A robot's shoulder may swing 237° and must then be stopped by metal. A pin travels with the upper arm. This part stays with the shoulder and blocks the pin at both ends.

- Datum: the shoulder's axis, angles clockwise from straight ahead, seen from the arm.
- It lies on a reducer's flange, 221 mm across, under the heads of its 16 M8 screws of class 12.9 on a 204 mm circle, the first at 11.25°. A 186 mm spigot passes through it.
- The pin's centre runs at radius 132. It is 20 mm thick, in a soft sleeve of 30 mm.
- The pin must stop at 66° and at 189°. The 123° between are out of bounds, the rest must stay free.
- The drive pushes with 2,770 N m at most. At full speed the arm brings 460 J, which bend the pin. That takes about 1,000 N m, 22 mm from this part, so the pin then presses on it with about 45 kN.
- About 15 mm of thickness is available under the screw heads.
- 120 a year.

At radius 132 the drive's torque becomes 21 kN on one tooth. A flat ring with two outward teeth takes that in its own plane, and the reducer's screws clamp it, so it needs no fixing of its own. Against turning, each screw has to hold 2,770/(0.102 × 16) = 1.7 kN by friction. The 21 kN also push the ring sideways, 21/16 = 1.3 kN a screw, so the screw nearest the tooth has to hold 3.0 kN. Tightened to 29 kN, at a friction of 0.15, it holds 4.4 kN. When the pin bends, its 45 kN ask for 3.7 + 2.8 = 6.5 kN. The ring then slips, 0.4 mm at most, until the spigot takes the sideways push, and the screws hold the other 3.7 kN.

The part is laser cut from 10 mm heat-treated 42CrMo4 plate, then drilled. No hardening follows, so it stays flat. Tumbling breaks the edges.

Each working face is offset 15 mm from the pin's centre line, half the sleeve, so the sleeve touches it squarely. The teeth reach radius 144, past the pin's far side. Their backs slope down to the rim, which makes the root about 42 mm wide. There the 21 kN give about 200 MPa, and the 45 kN of a bending pin about 430 MPa. The plate yields at about 750 MPa.

Where teeth meet rim, 14 mm radii spread the stress, and the 30 mm sleeve clears them. The bore is 186.4 mm, a loose fit on the spigot.

The part in OpenSCAD (millimetres):

```openscad
// Stop plate of J2, the shoulder. x points straight ahead and z away from the arm, so angles run
// clockwise as seen from the arm; the face at z = 10 lies on the flange.

$fn = 96;
FINE = 360;  // facets of the rim and the pilot bore

flange = 221;
pilot = 186;
case_holes = [16, 204];  // count, bolt circle diameter
RANGE = [-80, 155];
OVERRUN = 1;  // the controller's limits; the hard stops lie beyond them
radius = 132;  // of the stop pin's circle
d = 20;  // stop pin
sleeve = 30;
STOP_PLATE_T = 10;
TOOTH_ROOT = 36;
CLEAR = 9;  // M8

rim = flange / 2 + 1;
tip = radius + 0.6 * d;
half = sleeve / 2;

// Where the pin stands at the two hard stops, about the reducer's axis; the teeth lie between.
stop_angles = [RANGE[1] - 90 + OVERRUN, RANGE[0] - 90 - OVERRUN + 360];

function polar(r, degrees) = r * [cos(degrees), sin(degrees)];

function unit(v) = v / norm(v);

// The arc that rounds corner p between its neighbours a and b, counterclockwise.
function rounded(a, p, b, r, steps = 16) =
    let (
        u = unit(a - p),
        v = unit(b - p),
        centre = p + r * (u + v) / abs(cross(u, v)),
        start = atan2(u[0], -u[1]),
        turn = 180 - acos(u * v)
    )
    [for (k = [0 : steps]) centre + polar(r, start + turn * k / steps)];

module bolt_circle(count, diameter, start = 0.5) {
    for (k = [0 : count - 1])
        rotate(360 * (k + start) / count)
            translate([diameter / 2, 0])
                children();
}

module tooth() {
    inner = [rim / 2, half];
    front = [tip, half];
    back = [tip - 4, half + d];
    root = polar(rim - 8, TOOTH_ROOT);
    polygon(concat(
        [inner],
        rounded(inner, front, back, 3),
        rounded(front, back, root, 8),
        [root]
    ));
}

module ring() {
    // fillets where the teeth meet the rim
    offset(r = -(half - 1))
        offset(delta = half - 1) {
            circle(rim, $fn = FINE);
            rotate(stop_angles[0])
                tooth();
            rotate(stop_angles[1])
                mirror([0, 1, 0])
                    tooth();
        }
}

module plate() {
    linear_extrude(STOP_PLATE_T)
        difference() {
            ring();
            circle(d = pilot + 0.4, $fn = FINE);
            bolt_circle(case_holes[0], case_holes[1])
                circle(d = CLEAR);
        }
}

plate();
```
